A robot arm stands on a hollow foot that is open underneath, and needs a lid that keeps water jets and dust out and carries a small bonded cable holder on its inner face. Measured up from the floor, the foot has a recess 158 mm across and 6 mm deep; its flat land offers eight M3 threads, 7 mm deep, evenly spaced on a 150 mm circle, and inside them a step from 140 to 144 mm across, 1.15 mm deep, holds an O-ring of 1.5 mm cord. Screw heads are 3 mm high, nothing may touch the floor, the only load is the O-ring's push and a light pull from the cables, and 1,000 lids are needed a year.

The lid has to press a cord evenly and stay clear of the floor, so a flat disc is enough. I laser cut it from 2 mm 5052-H32 sheet, which needs no tool and no machining.

Thickness follows from the recess: 2 mm of lid and 3 mm of screw head leave 1 mm to the floor, while a 3 mm lid would bring the heads level with it. Screwed flat on the land, the lid squeezes the cord from 1.5 to 1.15 mm, or 23%.

The disc is 157 mm across, which leaves 0.5 mm all round. Eight 3.4 mm holes on the 150 mm circle match the threads. They lie 57 mm apart, and each keeps 1.8 mm of metal to the edge.

The part in build123d (millimetres):

```python
"""Base cover. z = 0 is its underside, which lies 4 mm above the floor; its inner face looks up."""

import math
from functools import cache
from build123d import *

CLEAR = {2: 2.4, 2.5: 2.9, 3: 3.4, 4: 4.5, 5: 5.5, 6: 6.6, 8: 9}


def sin(angle):
    return math.sin(math.radians(angle))


def cos(angle):
    return math.cos(math.radians(angle))


def circle(d, count, first=0.0):
    """Evenly spaced points on a pitch circle."""
    return [(d / 2 * cos(first + 360 * k / count), d / 2 * sin(first + 360 * k / count)) for k in range(count)]


COVER_D = 157
COVER_T = 2
COVER_PCD = 150
COVER_HOLES = circle(COVER_PCD, 8, 22.5)
UP = (Align.CENTER, Align.CENTER, Align.MIN)
DOWN = (Align.CENTER, Align.CENTER, Align.MAX)


def on_face(points, z, up=True):
    """Places on a face square to Z, their z axes pointing out of it."""
    return [Pos(x, y, z) * Rot(0 if up else 180, 0, 0) for x, y in points]


def drill(places, d, depth):
    with Locations(*places):
        Cylinder(d / 2, depth, align=DOWN, mode=Mode.SUBTRACT)


@cache
def make_base_cover():
    with BuildPart() as cover:
        Cylinder(COVER_D / 2, COVER_T, align=UP)
        drill(on_face(COVER_HOLES, COVER_T), CLEAR[3], COVER_T)
    return cover.part


result = make_base_cover()
```
